The front caster of a marking robot has to be carried by two frame posts that stand behind it. Datum: the caster's swivel axis, 2.5 mm below the posts' top, with x forward.

- Posts: upright aluminium tubes, 30 mm in diameter, at x = -100, y = ±119, welded on.
- Caster housing: a 42 mm body that passes up through the part, with a flange below and four M6 screws on a 64 mm circle, at 45 degrees to x. It must come off from below with one tool.
- Nose bracket: lies on top, with two M6 screws at x = 102, y = ±24. The nose's position varies by a millimetre or two.
- Load: 420 N upward from the wheel, up to 40 mm from the swivel axis in any direction.
- Outdoors, on wet grass. 400 a year.

The worst case is the wheel pointing forward, when its load acts 140 mm ahead of the posts. At the front of the post tubes that is 420 x 125 = 52.5 N m. A 6 mm plate 280 mm wide there has 1,680 mm³ of section modulus, so the mean stress is 31 MPa. It rises close to the posts, which is why I don't go thinner in welded 5052.

The plate is widest at the posts and narrows to 88 mm at the nose bracket. Part of each slanting side is folded down and reaches 28 mm below the plate, which stiffens the overhang. Laser and press brake make all of it.

The plate's underside lies at the datum, so the posts stand 2.5 mm deep in 30.3 mm holes that place them for welding. The caster's four holes are 8.7 mm, for pressed-in M6 nuts, so its screws turn from below without a second spanner. The bracket's two holes are slots 4 mm longer than they are wide, and take up the nose's variation.

The model, in build123d:

```python
"""Caster plate. It sits over the two posts, and reaches forward to carry the nose."""

from math import cos, dist, radians, sin
from build123d import *

AXLE_Z = 200
SLOPE = 10
RAIL_D = 30
RAIL_W = 34
RAIL_END = (461, 119)
PILOT_PLAY = 0.3
BRACKET_SCREWS = [(662, -24), (662, 24)]
SWIVEL_X = 560
HEAD_D = 42
HEAD_PCD = 64
CASTER_PLATE_T = 6
CASTER_PLATE_R = 8
CLINCH = {3: (4.2, 6.3, 1.5), 5: (6.4, 8.7, 2), 6: (8.7, 11, 4)}  # shank, body, high
CLEAR = {3: 3.4, 4: 4.5, 5: 5.5, 6: 6.6, 8: 8.4}
Y = Vector(0, 1, 0)
Z = Vector(0, 0, 1)
SIN, COS = sin(radians(SLOPE)), cos(radians(SLOPE))
U, W = Vector(COS, 0, -SIN), Vector(SIN, 0, COS)
SIDES = RIGHT, LEFT = -1, 1
CUT = Mode.SUBTRACT


def sloped(u, y, w):
    return Z * AXLE_Z + U * u + Y * y + W * w


def outline(points, r=0.0, plane=Plane.XY):
    """A polygon with corners of radius r; a third number gives a corner a radius of its own."""
    with BuildSketch(plane, mode=Mode.PRIVATE) as s:
        Polygon(*[p[:2] for p in points], align=None)
        for p in points:
            if radius := p[2] if len(p) > 2 else r:
                fillet(s.vertices().sort_by_distance((*p[:2], 0))[0], radius)
    return s.sketch


def rounds(points, d, plane=Plane.XY):
    with BuildSketch(plane, mode=Mode.PRIVATE) as s:
        with Locations(*points):
            Circle(d / 2)
    return s.sketch


def slots(ends, width, plane=Plane.XY):
    with BuildSketch(plane, mode=Mode.PRIVATE) as s:
        for a, b in ends:
            SlotCenterPoint((Vector(a) + Vector(b)) / 2, b, width)
    return s.sketch


def plate(points, t, r=0.0, plane=Plane.XY):
    extrude(outline(points, r, plane), t, dir=plane.z_dir)


def pierce(sketch, t):
    extrude(sketch, t, both=True, mode=CUT)


def fold(plane, a, b, angle, t, r):
    """A bend on the sheet's edge a to b (the sheet lies to its right). Gives the plane of the flange: x along the bend, y away from it."""
    start, end = plane.from_local_coords(a), plane.from_local_coords(b)
    edge = Plane(start, x_dir=end - start, z_dir=plane.z_dir)
    centre, length = t + r if angle > 0 else -r, dist(a, b)
    section = outline([(0, 0), (length, 0), (length, t), (0, t)], plane=Plane(start, x_dir=edge.x_dir, z_dir=-edge.y_dir))
    revolve(section, Axis(edge.from_local_coords((0, 0, centre)), edge.x_dir * (1 if angle > 0 else -1)), abs(angle))
    return Plane(edge.location * Pos(0, 0, centre) * Rot(angle, 0, 0) * Pos(0, 0, -centre))


def flange(plane, a, b, angle, t, r, leg, corner=3.0):
    face = fold(plane, a, b, angle, t, r)
    plate([(0, 0), (dist(a, b), 0), (dist(a, b), leg, corner), (0, leg, corner)], t, plane=face)
    return face


def circled(r, count, start=0.0):
    return [(r * cos(radians(start + k * 360 / count)), r * sin(radians(start + k * 360 / count))) for k in range(count)]


def toward(a, b, length):
    return Vector(a) + (Vector(b) - Vector(a)).normalized() * length


POST_X = sloped(RAIL_END[0], 0, RAIL_W).X
HEAD_SCREWS = circled(HEAD_PCD / 2, 4, 45)

rear, front = (POST_X - SWIVEL_X - 23, RAIL_END[1] + 23), (120, 44)
shoulder = (rear[0] + 37, rear[1] - 2)
with BuildPart() as p:
    plate([(*rear, 8), shoulder, front, (front[0], -front[1]), (shoulder[0], -shoulder[1]), (rear[0], -rear[1], 8)], CASTER_PLATE_T)
    for s in SIDES:
        a, b = [(c.X, s * c.Y) for c in (toward(shoulder, front, 60), Vector(front))][::s]
        flange(Plane.XY, a, b, -90, CASTER_PLATE_T, CASTER_PLATE_R, 20)
    pierce(rounds([(0, 0)], HEAD_D + 0.4), CASTER_PLATE_T)
    pierce(rounds(HEAD_SCREWS, CLINCH[6][0]), CASTER_PLATE_T)
    pierce(rounds([(POST_X - SWIVEL_X, s * RAIL_END[1]) for s in SIDES], RAIL_D + PILOT_PLAY), CASTER_PLATE_T)
    pierce(slots([[(x - SWIVEL_X + s * 2, y) for s in SIDES] for x, y in BRACKET_SCREWS], CLEAR[6]), CASTER_PLATE_T)

result = p.part
```
